- Shows hours and minutes on a drum clock that is read from across a room.
- Datum: the dial's centre, with 12 o'clock at 90°.
- Behind it lies a flat brass plate with three 2.4 mm holes on a 32 mm radius, at 90°, 210° and 330°. Tapped M2 posts stand behind them.
- Round it is a bore of 98.6 mm.
- A sight ring bears on the front and hides everything beyond a 45 mm radius.
- Through the middle passes the hour hand's collet, 7.2 mm across. The hand's boss is 10 mm across.
- The minute hand reaches 42 mm from the centre, the hour hand 28 mm.
- Behind glass, indoors. No load.
- 400 dials a year.

A flat disc is enough, because the plate behind it gives the stiffness. It is cut by laser from 0.8 mm brass sheet and engraved. The marks are then filled with black wax and rubbed flush, because bare grooves would turn as pale as the face. Last, the dial is silvered and lacquered, so that dark hands and marks show against a pale face.

The 98 mm diameter drops into the bore with 0.3 mm all round. The centre hole is 9.2 mm. It clears the collet by 1 mm on each side, and the hand's boss still covers it. Three 2.4 mm holes take M2 screws into the posts.

There are no numerals. Sixty marks end at a 43.5 mm radius, 1.5 mm inside the sight ring. Minute marks are 3 x 0.45 mm, so the minute hand's tip falls halfway along them. Hour marks are 7 x 1.2 mm, so they stand out at a distance. All are 0.3 mm deep, which leaves 0.5 mm of sheet.

CAD program (FreeCAD, mm):

```python
"""Dial."""

import FreeCAD as App
import Part
from FreeCAD import Vector

M2_CLEAR = 2.4
DIAL_R = 49
DIAL_T = 0.8
DIAL_HOLE = 9.2
TICK_R, TICK_DEPTH, MINUTE_TICK, HOUR_TICK = 43.5, 0.3, (3, 0.45), (7, 1.2)
POST_R = 32

ORIGIN = Vector(0, 0, 0)
Z_AXIS = Vector(0, 0, 1)

# A round blank with holes
dial = Part.makeCylinder(DIAL_R, DIAL_T)
dial = dial.cut(Part.makeCylinder(DIAL_HOLE / 2, DIAL_T))
post_hole = Part.makeCylinder(M2_CLEAR / 2, DIAL_T, Vector(POST_R, 0, 0))
for angle in (90, 210, 330):
    dial = dial.cut(post_hole.rotated(ORIGIN, Z_AXIS, angle))

# Each pass cuts twelve ticks, 30 degrees apart
for k in range(5):
    length, width = MINUTE_TICK if k else HOUR_TICK
    tick = Part.makeBox(
        length, width, TICK_DEPTH,
        Vector(TICK_R - length, -width / 2, DIAL_T - TICK_DEPTH),
    )
    ticks = [tick.rotated(ORIGIN, Z_AXIS, 6 * k + 30 * i) for i in range(12)]
    dial = dial.cut(ticks)

result = dial
Part.show(result)
```
